- This gear drives the innermost of three concentric shafts in a robot forearm and also locates the next gear outward.
- Datum: rear face of the teeth, forward positive.
- Driven by a module 2 pinion of 45 teeth at 110 mm centres, toothed from −1 to 15.
- 15 N m rated, 46 peak, about 2,400 rpm, reversing.
- Rear support: bearing 20 × 42 × 12 in the housing, at −16 to −4.
- Front: bearing 25 × 37 × 7 at 18 to 25, which carries the neighbouring gear; then a lip seal for a 24 mm track at 26 to 33.
- Shaft: solid, 17.6 mm at its end, starting at 34; it must run true and stay fast.
- Both bearings are pressed on by their inner rings.
- Chamber 152 mm in bore, filled with grease.
- Yearly need: 800.

The centres and the 45-tooth pinion fix 65 teeth, 134 mm over the tips. The face is 14 mm wide.

Bearings sit on both sides of the teeth, so the wheel is a turned piece that steps down both ways. To the rear are a 26 mm shoulder and a 20 mm seat; to the front a 28 shoulder, a 25 seat and the 24 seal track. Each bearing goes on from its own end. The last 5 mm of the hub taper to lead the seal over. The front edge of the 25 seat is drawn square, though its bearing is pressed on over it. It must get a chamfer of 0.3 mm, for which the 0.5 mm step down to the seal track has room.

The shaft is shrunk into the front 24 mm with 0.04 mm interference. The pressure is about 110 MPa, and the joint passes some 140 N m at a friction of 0.12, three times the peak. Behind it the bore drops to 12 mm, and that step sets the shaft's depth.

The bar is 42CrMo4 tempered to 36 HRC. Seats are ground and teeth hobbed last, so nothing moves in a later heat treatment.

The part in CadQuery (millimetres):

```python
"""Flange wheel. z runs forward; the brief's datum, the rear face of the teeth, lies at z = 88."""

import math
import cadquery as cq


def polar(radius, angle):
    return radius * math.cos(math.radians(angle)), radius * math.sin(math.radians(angle))


K5 = 0.012
MODULE, TEETH, WIDTH = 2, 65, 14
BACKLASH = 0.1
FLOOR = 84  # gear case floor
REAR = FLOOR - 12
TOOTH = 88  # rear face of the teeth
BEARING = 106  # shoulder for the next shaft's bearing
SHAFT_END = 122  # rear end of the drive shaft
END = SHAFT_END + 24
HUB = 24
BORE = 12
GRIP_BORE = 17.6 - 0.04  # shaft end less the shrink
EDGE = 0.5


def involute(angle):
    return math.tan(angle) - angle


def half_tooth(module, teeth, radius, backlash):
    """Half the angle that a 20 degree involute tooth covers at this radius."""
    pitch, pressure = module * teeth / 2, math.radians(20)
    return math.degrees((math.pi * module - 2 * backlash) / 4 / pitch + involute(pressure) - involute(math.acos(min(1, pitch * math.cos(pressure) / radius))))


def gear(module, teeth, backlash, tip, root, z0, width):
    """A gear with a tooth on +x; tip and root in modules from the pitch circle."""
    pitch = module * teeth / 2
    high, low = pitch + tip * module, pitch - root * module
    flank = [(r, half_tooth(module, teeth, r, backlash)) for r in (low, pitch, high)]
    outline = cq.Workplane("XY", origin=(0, 0, z0)).moveTo(*polar(low, flank[0][1] - 360 / teeth))
    for middle in (360 * k / teeth for k in range(teeth)):
        rising = [polar(r, middle - a) for r, a in flank]
        falling = [polar(r, middle + a) for r, a in flank[::-1]]
        outline = (
            outline.lineTo(*rising[0])
            .threePointArc(*rising[1:])
            .lineTo(*falling[0])
            .threePointArc(*falling[1:])
        )
    return outline.close().extrude(width)


# (radius, z) corners, up the outside and back down the bore
journal = 10 + K5 / 2
seat = (25 + K5) / 2
tip_radius = MODULE * (TEETH + 2) / 2
front = TOOTH + WIDTH
bore, grip = BORE / 2, GRIP_BORE / 2
profile = [
    (journal - EDGE, REAR),
    (journal, REAR + EDGE),
    (journal, FLOOR),
    (13 - EDGE, FLOOR),
    (13, FLOOR + EDGE),
    (13, TOOTH),
    (tip_radius - EDGE, TOOTH),
    (tip_radius, TOOTH + EDGE),
    (tip_radius, front - EDGE),
    (tip_radius - EDGE, front),
    (14, front),
    (14, BEARING),
    (seat, BEARING),
    (seat, BEARING + 7),
    (HUB / 2, BEARING + 7),
    (HUB / 2, END - 5),
    (HUB / 2 - 1.5, END),
    (grip + EDGE, END),
    (grip, END - EDGE),
    (grip, SHAFT_END),
    (bore + EDGE, SHAFT_END),
    (bore, SHAFT_END - EDGE),
    (bore, REAR + EDGE),
    (bore + EDGE, REAR),
]
wheel = cq.Workplane("XZ").polyline(profile).close().revolve(360, (0, 0, 0), (0, 1, 0))

gaps = (
    cq.Workplane("XY", origin=(0, 0, TOOTH))
    .circle(MODULE * (TEETH / 2 + 1.5))
    .extrude(WIDTH)
    .cut(gear(MODULE, TEETH, BACKLASH, 1.1, 1.25, TOOTH, WIDTH))
)

result = wheel.cut(gaps)
```
